The lead screw that sets a mower's cutting height runs in a ball bearing, 10 × 22 × 6 mm, let into a moulded frame. Something has to keep the bearing's outer ring from rising out of its seat.

Use the centre of the bearing's upper face as datum, z up. The frame's top is flush with it. Two bosses, 8 mm across with 2.8 mm core holes, stand at y ±17.5. A retaining ring on the screw turns just above the bearing, between z 0.1 and 1.1, and sweeps a circle of 17 mm. At the lowest cut the nut comes down to z 7 and the arm round it to z 9.

If the drive stalls on its lower stop, the screw pushes the bearing upward with up to 300 N. The place is sealed but can be humid. 30,000 a year.

The cap may touch only the outer ring, while the retaining ring turns inside it. A 19 mm hole does both: it covers 1.5 mm of the bearing's edge and leaves 1 mm round the turning ring.

The plate is 3.5 mm thick and 29 mm wide beside the hole, and narrows toward the two screws. With pan heads of about 3 mm it ends at z 6.5, below the nut at z 7.

Under 300 N the bearing presses near the screws, 7.25 mm inside them. That bends the two 5 mm webs beside the hole with 150 × 7.25 = 1,090 N mm. Their section modulus is 20.4 mm³, so the stress is 53 MPa, about half the breaking stress of moist PA6-GF30. A plate of 2.5 mm would have only 10.4 mm³ and see 105 MPa, which is about where that material breaks. The clamped ends and the bearing's seat relieve the plate by an amount I don't count. A stall test still has to prove the part.

Injection moulding gives the outline and all three holes in one shot.

The part in FreeCAD (millimetres):

```python
"""Bearing cap. Holds the outer ring of the lead screw's bearing down."""

import math
import FreeCAD as App
import Part
from FreeCAD import Vector

SIDES = (-1, 1)
CLEAR = 4
THRUST_BEARING = (10, 22, 6)
THRUST_SCREW_Y = 17.5
THRUST_CAP_T = 3.5  # holds 300 N when the drive stalls


def outline(points):
    """A flat face through points (x, y, corner radius)."""
    corners, runs = [Vector(p[0], p[1], 0) for p in points], []
    for k, here in enumerate(corners):
        radius = points[k][2]
        back = (corners[k - 1] - here).normalize()
        on = (corners[(k + 1) % len(corners)] - here).normalize()
        half = back.getAngle(on) / 2
        reach = radius / math.tan(half)
        middle = here + (back + on).normalize() * (radius / math.sin(half) - radius)
        runs.append((here + back * reach, middle, here + on * reach))
    edges = []
    for run, following in zip(runs, runs[1:] + runs[:1]):
        edges.append(Part.Arc(*run).toShape())
        edges.append(Part.LineSegment(run[-1], following[0]).toShape())
    return Part.Face(Part.Wire(edges))


def across(half):
    """The whole outline from its half at +x."""
    return half + [(-p[0], *p[1:]) for p in half[::-1] if p[0]]


THRUST_SCREWS = [(0, s * THRUST_SCREW_Y) for s in SIDES]  # from the lead screw

cap = outline(across([(5, -THRUST_SCREW_Y - 5, 3), (14.5, -6, 8), (14.5, 6, 8), (5, THRUST_SCREW_Y + 5, 3)])).extrude(Vector(0, 0, THRUST_CAP_T))
cap = cap.cut(Part.makeCylinder((THRUST_BEARING[1] - 3) / 2, THRUST_CAP_T))
for x, y in THRUST_SCREWS:
    cap = cap.cut(Part.makeCylinder(CLEAR / 2, THRUST_CAP_T, Vector(x, y, 0)))

result = cap
Part.show(result)
```
